A mains plug needs its grip: the part that the hand holds, that covers the wire joints and that anchors the cord. Datum: the plug's mouth, x toward the cord.

Neighbours:
- A rigid pin holder, whose shroud (28.7 x 20.8 mm) ends at x = 19.5. Behind it, two cheeks 1.4 mm thick at y = ±9.9 run to x = 33.5. They are 11 mm high, with a 6 x 6 mm window in each at x = 26.5. Between the tails, two fins 1.4 mm thick and 11 mm high at y = ±3.5 run to x = 25.5. Two sills 1.4 mm thick at z = ±4.8 run from cheek to cheek and end at x = 20.3.
- Three metal tails, 2.6 mm across, at (y, z) = (±7, -2) and (0, 2), ending at x = 24; then insulated cores.
- The cord: PVC jacket, 6.4 mm across, on the axis from x = 33.5.

Requirements:
- 60 N on the cord must not reach the wire joints.
- The cord may be bent any way where it leaves.
- 2.5 mm of insulation over the tails, V-0, not to be opened.
- Hand pull up to 50 N.
- Whole plug within 32 x 24 x 75 mm.
- 500,000 a year.

Soft V-0 PVC, Shore A 75, is injected round the holder, joints and cord. It fuses with the PVC jacket and can't be opened. From x = 33.5 to 64, the bond carries 60 / (π x 6.4 x 30.5) = 0.10 MPa. The PVC also fills the cheeks' windows, where two plugs of 6 x 6 mm shear at about 0.8 MPa.

The grip is 23.5 x 15 mm and runs to x = 40. That leaves over 3 mm of plastic between the tails and the hand, cheeks included. Above and below, a panel sunk by 0.6 mm holds four cross ribs for the fingers.

Behind it, a cone tapers from 14 to 11 mm and ends at x = 64. It has slots at least 1.3 mm wide at x = 47, 53.5 and 60, by turns above and below and at the sides, so it bends both ways. They leave 1.1 mm of PVC on the jacket. The mould parts on the middle plane, so the slots widen outward.

The model, in CadQuery:

```python
"""Plug body."""

from math import cos, radians, sin, tan
import cadquery as cq

DRAFT, SLIDE_DRAFT, EDGE, PLAY = 1, 0.5, 0.5, 0.1
POLE_PITCH, EARTH_OFFSET = 14, 4
POLE_Z = EARTH_OFFSET / 2
PLUG_POLES = {"line": (POLE_PITCH / 2, -POLE_Z), "neutral": (-POLE_PITCH / 2, -POLE_Z), "earth": (0, POLE_Z)}
CORD_D = 6.4
CORE_D = 2.2
WIRE_D = 1
LAY_R = 1.3
LAY_ANGLES = {"line": -30, "neutral": 210, "earth": 90}  # at the plug
JACKET_X = 33.5  # the jacket ends in the solid part of the grip, well ahead of the flex relief
EARTH_BOW = (0, 3, 1.8)  # the earth core is the longest of the three, so that a slipping cord strains it last
CRIMP_L, BARE = 3.5, 0.5  # stripped wire in a crimp, behind it
RELIEF_ROOT_D, RELIEF_TIP_D, RELIEF_EDGE, RELIEF_CROWN = 14, 11, 1.2, 0.2
SLOT_W, SLOT_FLOOR_D, SIDE_WEB, TOP_WEB = 1.3, 8.6, 6, 2.5
RECESS_DEPTH = 16.5
SHROUD_W, SHROUD_L = 28.7, 19.5
FIN_T, FIN_H, FIN_L, SILL_L = 1.4, 11, 6, 0.8  # the sills keep 5 of creepage from the barrels out along the seam
CHEEK_Y, CHEEK_L, KEY_X, KEY_SIDE = 9.9, 14, 26.5, 6  # the plug body keys through a window in each cheek
GRIP_W, GRIP_H, GRIP_R, GRIP_END = 23.5, 15, 1.2, 40
PANEL_X, PANEL_L, PANEL_W, PANEL_DEPTH = 32.5, 12, 17.5, 0.6
RIB_COUNT, RIB_PITCH, RIB_W, RIB_L = 4, 2.6, 1.2, 14.5
PLUG_L, PLUG_SLOTS = 64, (47, 53.5, 60)
COLLAR_L, BARREL_D, BARREL_L, CRIMPED_D = 1, 2.6, 5.5, 2.4
COLLAR_X = (RECESS_DEPTH + SHROUD_L - COLLAR_L) / 2  # buried in the floor, the collar takes the pin's push and pull
BARREL_END = COLLAR_X + COLLAR_L + BARREL_L


def polar(radius, angle):
    return radius * cos(radians(angle)), radius * sin(radians(angle))


def rod(d, start, end):
    return cq.Workplane("YZ", origin=(start, 0, 0)).circle(d / 2).extrude(end - start)


def slab(start, end, draft=DRAFT, reach=SHROUD_W):
    """All between two faces across x that lean in from the parting."""
    lean = reach * tan(radians(draft))
    return (
        cq.Workplane("XZ")
        .polyline([(start, 0), (start + lean, -reach), (end - lean, -reach),
                   (end, 0), (end - lean, reach), (start + lean, reach)])
        .close()
        .extrude(reach, both=True)
    )


def grip():
    """Its sides lean in from the parting, and its rear face is drafted, with round edges."""
    w, h = GRIP_W / 2, GRIP_H / 2
    corner = w - h * tan(radians(DRAFT))
    return (
        cq.Workplane("YZ", origin=(SHROUD_L, 0, 0))
        .polyline([(corner, -h), (w, 0), (corner, h), (-corner, h), (-w, 0), (-corner, -h)])
        .close()
        .extrude(GRIP_END + PLAY - SHROUD_L)
        .edges("|X and (>Z or <Z)").fillet(GRIP_R)
        .faces(">X").edges().fillet(EDGE)
        .intersect(slab(0, GRIP_END))
    )


def flex_relief(start, end, slots):
    """A cone whose slots lie by turns above and below, and at both sides."""
    relief = (
        cq.Workplane("XY")
        .polyline([(start, 0), (end, 0), (end - RELIEF_CROWN, RELIEF_TIP_D / 2), (start, RELIEF_ROOT_D / 2)])
        .close()
        .revolve(360, (0, 0, 0), (1, 0, 0))
        .edges("%CIRCLE").edges(">X").fillet(RELIEF_EDGE)
    )
    for k, x in enumerate(slots):
        web = (TOP_WEB, RELIEF_ROOT_D) if k % 2 else (RELIEF_ROOT_D, SIDE_WEB)
        slot = (
            slab(x - SLOT_W / 2, x + SLOT_W / 2, -2 * DRAFT)
            .cut(rod(SLOT_FLOOR_D, start, end))
            .cut(cq.Workplane("XY").box(2 * end, *web))
        )
        relief = relief.cut(slot)
    return relief


def plug_fan(pole):
    """The points that a core passes, heading along x, on its way to its place in the jacket."""
    start = cq.Vector(BARREL_END + BARE, *PLUG_POLES[pole])
    jacket = cq.Vector(JACKET_X, *polar(LAY_R, LAY_ANGLES[pole]))
    if pole == "earth":
        return [start, (start + jacket) * 0.5 + cq.Vector(*EARTH_BOW), jacket]
    return [start, jacket]


def fanned_core(points):
    """An S of two arcs from each point to the next."""
    arcs = []
    for a, b in zip(points, points[1:]):
        middle = (a + b) * 0.5
        arc = cq.Edge.makeTangentArc(a, cq.Vector(1, 0, 0), middle)
        arcs += [arc, cq.Edge.makeTangentArc(middle, arc.tangentAt(1), b)]
    path = cq.Wire.assembleEdges(arcs)
    return cq.Workplane("YZ", origin=points[0].toTuple()).circle(CORE_D / 2).sweep(path)


def make_pin():
    """The barrel, with its end crimped on the conductor, and the bare wire behind it."""
    crimp = BARREL_END - CRIMP_L
    return (
        rod(BARREL_D, COLLAR_X + COLLAR_L, crimp)
        .union(rod(CRIMPED_D, crimp, BARREL_END))
        .union(rod(WIRE_D, BARREL_END, BARREL_END + BARE))
    )


def key_window(reach=FIN_T):
    """The window in one cheek, from the cheek's inner face outward."""
    plane = cq.Plane(origin=(KEY_X, CHEEK_Y - FIN_T / 2, 0), xDir=(1, 0, 0), normal=(0, 1, 0))
    return (
        cq.Workplane(plane)
        .rect(KEY_SIDE - 2 * EDGE, KEY_SIDE - 2 * EDGE)
        .offset2D(EDGE)
        .extrude(reach, taper=-DRAFT)
    )


def make_pin_holder():
    """Behind the shroud, fins keep the crimps apart, cheeks anchor the plug body, and sills run from cheek to cheek."""
    holder = (
        cq.Workplane("YZ", origin=(SHROUD_L, 0, 0))
        .rarray(1, FIN_H - FIN_T, 1, 2)
        .rect(2 * CHEEK_Y, FIN_T)
        .extrude(SILL_L, taper=SLIDE_DRAFT)
    )
    for pitch, length in ((POLE_PITCH / 2, FIN_L), (2 * CHEEK_Y, CHEEK_L)):
        fins = (
            cq.Workplane("YZ", origin=(SHROUD_L, 0, 0))
            .rarray(pitch, 1, 2, 1)
            .rect(FIN_T - 2 * EDGE, FIN_H - 2 * EDGE)
            .offset2D(EDGE)
            .extrude(length, taper=SLIDE_DRAFT)
        )
        holder = holder.union(fins)
    window = key_window()
    return holder.cut(window).cut(window.mirror("XZ"))


def plug_insert():
    """All that the plug body is moulded over."""
    # the jacket, and the room that the melt doesn't reach where the cores close up before it
    insert = rod(CORD_D, JACKET_X, PLUG_L).union(rod(2 * LAY_R, JACKET_X - LAY_R, JACKET_X))
    for pole, (y, z) in PLUG_POLES.items():
        insert = insert.union(fanned_core(plug_fan(pole))).union(make_pin().translate((0, y, z)))
    return insert.union(make_pin_holder())


def plug_outside():
    ribs = (
        cq.Workplane("XY", origin=(PANEL_X, 0, -GRIP_H / 2))
        .rarray(RIB_PITCH, 1, RIB_COUNT, 1)
        .slot2D(RIB_L, RIB_W, 90)
        .extrude(PANEL_DEPTH)
    )
    panel = (
        cq.Workplane("XY", origin=(PANEL_X, 0, -GRIP_H / 2))
        .rect(PANEL_L, PANEL_W)
        .extrude(PANEL_DEPTH)
        .edges("|Z").fillet(EDGE)
        .cut(ribs)
    )
    return (
        grip()
        .cut(panel)
        .cut(panel.mirror("XY"))  # the panel on the earth side
        .union(flex_relief(GRIP_END - EDGE, PLUG_L, PLUG_SLOTS))
    )


result = plug_outside().cut(plug_insert())
```
